We need the piece that hangs a small motor under a toy's crown and holds two brushes against slip rings on its shaft.

Datum: the motor's face is z = 0, with the shaft upward through the origin.
- Motor: 6 mm boss, 1.2 high; M2 threads at y = ±8.5.
- Crown: two 4.6 mm bosses at x = ±15.5, ending at z = 1.8. Screws of 2.2 mm enter them from below.
- Rings: 7 mm across, at z = 6.1 to 9.6 and 11.1 to 14.6. One brush each, on opposite sides.
- Brush: its leaf's middle is 2.4 above the foot and touches the ring 15 mm along from the screw. Relaxed, the rubbing face is 4.25 from the screw's axis; press it in by 0.5. The foot ends 3 mm behind the screw, which is 2.2 x 5 thread-forming.

Loads: a 22 g motor, 3 mN m at stall, 0.13 N a brush. Indoor use; 200,000 a year.

The brushes need seats at two heights, in exact places beside the shaft. Injection moulding in ABS forms them in one piece with the plate, and the loads are small.

The plate is 38 x 24 mm and 1.8 thick, which fills the space between the motor's face and the crown's bosses. A 6.2 mm hole centres the motor on its boss.

Each brush screw stands 3.5 + 4.25 - 0.5 = 7.25 mm to the side of the shaft and 15 mm along. Its post ends at z = 5.5 or 10.5, which puts the leaf at the middle of its ring. A fence 1 mm high lies behind each foot, so that the brush cannot turn while its screw is driven.

Two ribs, 1.2 wide and 2.5 high, stiffen the long edges. Posts and ribs all rise from the same face and draw from the mould one way.

The part in build123d (millimetres):

```python
"""Motor bracket."""

import math
from build123d import *

def pair(x, z):
    return [(x, z), (-x, z)]


RIB = 1.2
DRAFT, PIN_DRAFT = 1, 0.6
SCREW_SHORT = 5
PILOT, SCREW_HOLE = 1.75, 2.4
BOSS = 4.6
BRACKET, BRACKET_Z, BRACKET_T, BRACKET_RIB_H = (38, 24), 16, 1.8, 2.5
BRACKET_SCREWS = pair(15.5, 0)
PROP_MOTOR_HOLES = 8.5
BRUSH_FOOT = 6
BRUSH_AT = (15, 7.25)
BRUSH_LEVELS = [21.5, 26.5]
UP = (Align.CENTER, Align.CENTER, Align.MIN)


def lean(depth, draft=DRAFT):
    return abs(depth) * math.tan(math.radians(draft))


def pilot(deep):
    """A screw's hole, down from z = 0."""
    r = PILOT / 2 + lean(SCREW_SHORT, PIN_DRAFT)
    return Solid.make_cone(r, r - lean(deep, PIN_DRAFT), deep, Plane(origin=(0, 0, 0), z_dir=(0, 0, -1)))


def brush_places():
    return [Rot(0, 0, 180 * k) * Pos(*BRUSH_AT, z) for k, z in enumerate(BRUSH_LEVELS)]


with BuildPart() as bracket:
    with BuildSketch():
        RectangleRounded(*BRACKET, 4)
        Circle(3.1, mode=Mode.SUBTRACT)
        with Locations(*BRACKET_SCREWS):
            Circle(SCREW_HOLE / 2, mode=Mode.SUBTRACT)
        with Locations((0, PROP_MOTOR_HOLES), (0, -PROP_MOTOR_HOLES)):
            Circle(1.1, mode=Mode.SUBTRACT)
    extrude(amount=BRACKET_T)
    with BuildSketch(Plane.XY.offset(BRACKET_T)):
        with GridLocations(0, BRACKET[1] - RIB, 1, 2):
            Rectangle(BRACKET[0] - 8, RIB)
    extrude(amount=BRACKET_RIB_H, taper=DRAFT)
    for place in brush_places():
        x, y, z = place.position
        for up, near in ((0, 1), (1, BRUSH_FOOT / 2)):  # a pad under the brush's foot, and the fence that it lies against
            with BuildSketch(Plane(Pos(0, 0, up - BRACKET_Z) * place)):
                with Locations((-0.5, near)):
                    Rectangle(BRUSH_FOOT - 2, BRUSH_FOOT / 2 + RIB - near, align=(Align.CENTER, Align.MIN))
            extrude(amount=BRACKET_Z - z - up, taper=-PIN_DRAFT)
        with Locations((x, y, 0)):
            Cone(BOSS / 2 + 0.4, BOSS / 2 + 0.25, z - BRACKET_Z, align=UP)
        with Locations((x, y, z - BRACKET_Z)):
            add(pilot(z - BRACKET_Z), mode=Mode.SUBTRACT)

result = bracket.part
```
